The read head of a tape drive must move up and down to reach different bands of the tape. This stage carries it; we need 50,000 a year.

Origin: the guide shaft's axis, at the tape's mid-height, with the stage in mid-travel. x points to the tape; mm.

- Guide shaft Ø3 at (0,0); a second shaft, Ø3, at (3,23), to stop rotation.
- Stepper's lead screw, M2 x 0.4, at (-12.5,-1).
- A coil spring, Ø8.2, round the guide shaft pushes up with at most 1.9 N.
- Travel ±4.65, ended by faces round the guide shaft at z -12.65 and +8.8.
- Two spring strips, 7 wide, 0.08 thick and 9 apart, are held over 5.5 of length at (-0.25,11), each under a 0.5 thick plate by an M2 x 4 screw, and run toward +x to the head.
- Coil magnet, 7 wide, 8 high: its back at x 2.5, y 11.
- A magnet Ø2 x 3 should draw the stage onto the second shaft.
- Take-up reel, Ø94, at (-49.5,35).

Greased shafts, 50 °C. Play at the head spoils reading.

Play decides the shape. The bushing is 12.15 mm long with a 3.03 mm bore, so it can lean by no more than 0.03/12.15, or 0.14°. The spring pushes 12.5 mm away from the nut. That tips the bushing always to the same side of its shaft, and takes up the nut's play too.

The bushing's ends are also the travel stops, at z -8 and +4.15.

A fork with a 3.15 mm slot, open at its end, rides on the second shaft. It holds only the direction that stops rotation, so the two shafts cannot jam each other. A cradle on one prong puts the small magnet 0.15 mm from the shaft when that is in mid-slot, and 0.075 mm once the prong is drawn against it.

The nut is 4 mm high, ten threads. The post for the strips has fences 0.83 mm thick that keep them square, and an M2 thread right through it. Its flat side takes the coil magnet.

PPS-GF40 is stiff and does not swell with moisture. The part is moulded with small cores; bushing, nut and post are then reamed and tapped in one jig.

CAD program (OpenSCAD, mm):

```openscad
// Coarse stage. x and y are the drive's, with the guide shaft's axis at (32.5, 121); z is 0 at the tape's mid-height.

$fn = 96;
eps = 0.01;

CART_H = 21.5;
CART_Z = 12.2;
TAPE_Z = CART_Z + CART_H / 2;
LEADER_PIN_L = 17;
PIN_D = 3;
PATH = [20, 132];
CHANNEL_Z = TAPE_Z + LEADER_PIN_L / 2 + 0.3;
PARK_HOLE = 2.05;
HEAD_TRAVEL = 4.65;
FLEX_X = [32.25, 50.75];
FLEX_W = 7;
FLEX_GAP = 9;
CLAMP_L = 5.5;
CLAMP_T = 0.5;
FENCE = 0.9;
GUIDE = [32.5, 121];
STAY = [35.5, 144];
STEPPER = [20, 120];
BUSH_Z = [-8, CHANNEL_Z - TAPE_Z - HEAD_TRAVEL];
BUSH_D = 3.03;
NUT_H = 4;
STAGE_T = 2;
STAGE_SPRING_D = 8.2;
FORK_MAGNET_X = STAY[0] + PIN_D / 2 + 0.15;  // it draws the fork onto its shaft

bore = BUSH_D;
tapped = 2;

x = FLEX_X[0];
y = PATH[1];
prong = FORK_MAGNET_X + 4;

// A post for both flexures, with fences that keep them and their clamp plates square.
module clamp_post(x, y) {
    h = FLEX_GAP / 2 + CLAMP_T;
    w = FLEX_W + 2 * FENCE;
    inset = 2 * h * tan(0.5);
    translate([x, y, 0])
        difference() {
            for (m = [0, 1])
                mirror([0, 0, m])
                    linear_extrude(h, scale = [1 - inset / CLAMP_L, 1 - inset / w])
                        square([CLAMP_L, w], center = true);
            for (s = [-1, 1])
                translate([0, 0, s * FLEX_GAP * 3 / 4])
                    cube([CLAMP_L, FLEX_W + 0.05, FLEX_GAP / 2], center = true);
        }
}

// fork on the anti-rotation shaft
module fork() {
    hull()
        for (s = [-1, 1])
            translate([STAY[0], STAY[1] + 2 + s * 4.6 / 2])
                circle(d = PIN_D + 0.15);
}

module plate() {
    translate([0, 0, -STAGE_T])
        linear_extrude(STAGE_T)
            difference() {
                union() {
                    polygon([
                        [STEPPER[0], STEPPER[1] + 2], [STEPPER[0], STEPPER[1] - 2], [GUIDE[0], GUIDE[1] - 2.5],
                        [x + 2, GUIDE[1]], [x + 2, y + 5], [prong, y + 8],
                        [prong, STAY[1] + 2.5], [STAY[0] - 3.2, STAY[1] + 2.5], [x - 2, y + 4], [x - 4, y - 4],
                    ]);
                    translate(GUIDE)
                        circle(r = STAGE_SPRING_D / 2 + 0.4);
                }
                fork();
            }
}

// cradle of the fork's magnet
module cradle() {
    translate([FORK_MAGNET_X, STAY[1] - 2, -eps])
        cube([prong - FORK_MAGNET_X, 4, 1 + eps]);
}

module magnet() {
    translate([FORK_MAGNET_X - eps, STAY[1], 1])
        rotate([0, 90, 0])
            cylinder(h = 3 + eps, d = PARK_HOLE);
}

difference() {
    union() {
        plate();
        cradle();
        clamp_post(x, y);
        for (z = BUSH_Z)
            translate(GUIDE)
                mirror([0, 0, z < 0 ? 1 : 0])
                    cylinder(h = abs(z), r1 = 6.4 / 2, r2 = 6.4 / 2 - abs(z) * tan(1));
        translate(STEPPER)
            cylinder(h = NUT_H, d = 5.4, center = true);
    }
    magnet();
    for (hole = [[GUIDE, bore], [STEPPER, tapped], [[x, y], tapped]])
        translate(hole[0])
            cylinder(h = 2 * FLEX_GAP, d = hole[1], center = true);
}
```
